- Job: join an adjustable push bolt to the end of a Ø40 ram that releases a machine spindle's tool.
- Datum: the ram's end face, outside diameter 38.5. It is tapped M24x1.5, 19 deep.
- The bolt is M16x1.5. Its inner end sits anywhere from 6 to 36 mm inside the ram, and at least 12 mm of its thread must stay engaged.
- A 5 mm locknut, 24 across flats, tightens against this part from below. It passes on the full thrust, 42.3 kN towards the ram.
- At the shortest setting, 7 mm is free between the ram's end and the locknut.
- It is already on the ram when the ram goes through a Ø40 seal, so it stays under Ø38.
- Oil mist; 1,500 a year.

Thrust arrives from the locknut close to the bolt and has to leave through the ram's end face, so I make a flanged bush. The flange is Ø35 x 6 mm, inside both room limits. With the bolt at its longest, 6 mm of thread in the flange and 6 mm inside the ram give the 12 mm asked for.

Shear through the flange at the M24 diameter is 42,300 / (π x 24 x 6) = 94 MPa, or about 110 where the spanner holes cut in. The locknut's small face presses at about 220 MPa, so I use quenched and tempered 42CrMo4, zinc plated.

It is turned from bar, with both threads cut in one chucking so that bolt and ram line up. The outer thread part is 15 mm long, with a 3.15 mm relief under the flange so that the flange seats flat. Four Ø4 holes, 3.5 deep on a 25 mm circle, take a pin spanner.

CAD program (FreeCAD, mm):

```python
"""Rod nose."""

import math
import FreeCAD as App
import Part
from FreeCAD import Vector

EDGE, LEAD_IN = 0.5, 1
POINT = math.tan(math.radians(31))  # height of a drill's point over its radius
NOSE_THREAD = 24
NOSE_D, NOSE_T, NOSE_L = 35, 6, 15
SPANNER_CIRCLE, SPANNER_HOLE, SPANNER_DEPTH = 25, 4, 3.5
RELIEF_W, RELIEF_DEPTH = 3.15, 1.1
BOLT_D = 16
SPANNER_R = SPANNER_CIRCLE / 2
SPANNER_XY = [(SPANNER_R, 0), (0, SPANNER_R), (-SPANNER_R, 0), (0, -SPANNER_R)]
Z = Vector(0, 0, 1)


def drilled(d, depth, place):
    """A hole from place into +z that ends in the drill's point."""
    hole = Part.makeCylinder(d / 2, depth, place, Z)
    point = Part.makeCone(d / 2, 0, d / 2 * POINT, place + Z * depth, Z)
    return hole.fuse(point)


# half section as (radius, height), from the bore's lower rim outward
section = [
    (BOLT_D / 2, -NOSE_T),
    (NOSE_D / 2 - EDGE, -NOSE_T),
    (NOSE_D / 2, -NOSE_T + EDGE),
    (NOSE_D / 2, -EDGE),
    (NOSE_D / 2 - EDGE, 0),
    (NOSE_THREAD / 2 - RELIEF_DEPTH, 0),
    (NOSE_THREAD / 2 - RELIEF_DEPTH, RELIEF_W),
    (NOSE_THREAD / 2, RELIEF_W),
    (NOSE_THREAD / 2, NOSE_L - LEAD_IN),
    (NOSE_THREAD / 2 - LEAD_IN, NOSE_L),
    (BOLT_D / 2, NOSE_L),
]
outline = Part.makePolygon([Vector(r, 0, z) for r, z in section + section[:1]])
nose = Part.Face(outline).revolve(Vector(0, 0, 0), Z, 360)

for x, y in SPANNER_XY:
    nose = nose.cut(drilled(SPANNER_HOLE, SPANNER_DEPTH, Vector(x, y, -NOSE_T)))

result = nose.removeSplitter()
Part.show(result)
```
